- Drives the pin of a glue valve: down 2 mm to open, up to shut.
- Datum: floor of the cylinder, valve shut.
- Cylinder: 20 mm bore up to 16 above the floor, wider beyond. Ports of 5 mm centred at 5 and 19.5 above.
- Guide: 10 mm bore through the floor, 5.5 long, open below. It must hold air too.
- Pin: 4 mm, shoulder 14.5 below the floor, M3 stud 4.5 long pointing up.
- Return spring on the floor: 19 outside, 15.8 inside, 11 long when shut, 55 N.
- O-rings, FKM, inside diameter x cord: 7 x 1.5 on the stem, 16 x 2 on the rim.
- The piston itself must end the opening stroke.
- Air 4 to 6 bar on either side. Fitted from above with a two-pin spanner, 3 mm pins 12 apart.
- 200 a year.

I turn stem and rim in one chucking from 303 stainless, so that they run true in their two bores. The rim is 19.92 mm and the stem 9.94 mm.

Between them a 14 mm collar ends 2 mm above the floor. It is the stroke stop, and it passes inside the spring with 0.9 mm to spare all round. The spring pushes on the rim's underside, 11 mm up.

Groove positions are tight. The guide is only 5.5 mm long, so the stem's 2 mm groove sits 1.8 mm below the floor: shut or open, it stays inside. The rim's ring likewise stays below the widening at 16 mm. Both O-rings are squeezed about 17 percent.

At 6 bar, air and spring pull 196 N through the M3 thread, about 39 MPa. Two 3.2 mm holes in the top take the spanner.

CAD program (CadQuery, mm):

```python
"""Piston, with the valve shut. The cylinder's floor lies at z = 202.5."""

import cadquery as cq

PITCH = {3: 0.5, 4: 0.7, 5: 0.8, 6: 1, 8: 1.25}  # ISO 261 coarse
VALVE_STROKE = 2
PIN_Z = (49.2, 188)
PIN_THREAD_L = 4.5
SPANNER_HOLES, SPANNER_PIN = (-6, 6), 3.2
AIR_BORE = 20
AIR_FLOOR = 202.5
STEM_D = 10
PISTON_Z = (213.5, 219)
PISTON_RING_Z = 216.2
STEM_RING_Z = 200.7


def tapped(body, face, d, depth):
    """Blind threads, with the tap drill two pitches deeper."""
    return (
        body.faces(face).workplane().hole(d, depth)
        .faces(face).workplane().hole(round(d - PITCH[d] + 0.01, 1), depth + 2 * PITCH[d])
    )


def half_section(*points):
    """The outline (diameter, height) of a round piece, to revolve about z."""
    return cq.Workplane("XZ").polyline([(d / 2, z) for d, z in points]).close()


def ring_groove(d, root, z, width):
    return [(d, z - width / 2), (root, z - width / 2), (root, z + width / 2), (d, z + width / 2)]


def make_piston():
    stem, rim, (low, high), collar = STEM_D - 0.06, AIR_BORE - 0.08, PISTON_Z, AIR_FLOOR + VALVE_STROKE
    piston = half_section(
        (0, PIN_Z[1]), (stem - 1, PIN_Z[1]), (stem, PIN_Z[1] + 0.5),
        *ring_groove(stem, 7.5, STEM_RING_Z, 2),
        (stem, collar), (14, collar), (14, low),
        (rim - 0.6, low), (rim, low + 0.3),
        *ring_groove(rim, 16.7, PISTON_RING_Z, 2.65),
        (rim, high), (0, high),
    ).revolve(360, (0, 0, 0), (0, 1, 0))
    piston = tapped(piston, "<Z", 3, PIN_THREAD_L + 0.8)
    return (
        piston.faces(">Z").workplane()
        .pushPoints([(x, 0) for x in SPANNER_HOLES])
        .hole(SPANNER_PIN, 2)
    )


result = make_piston()
```
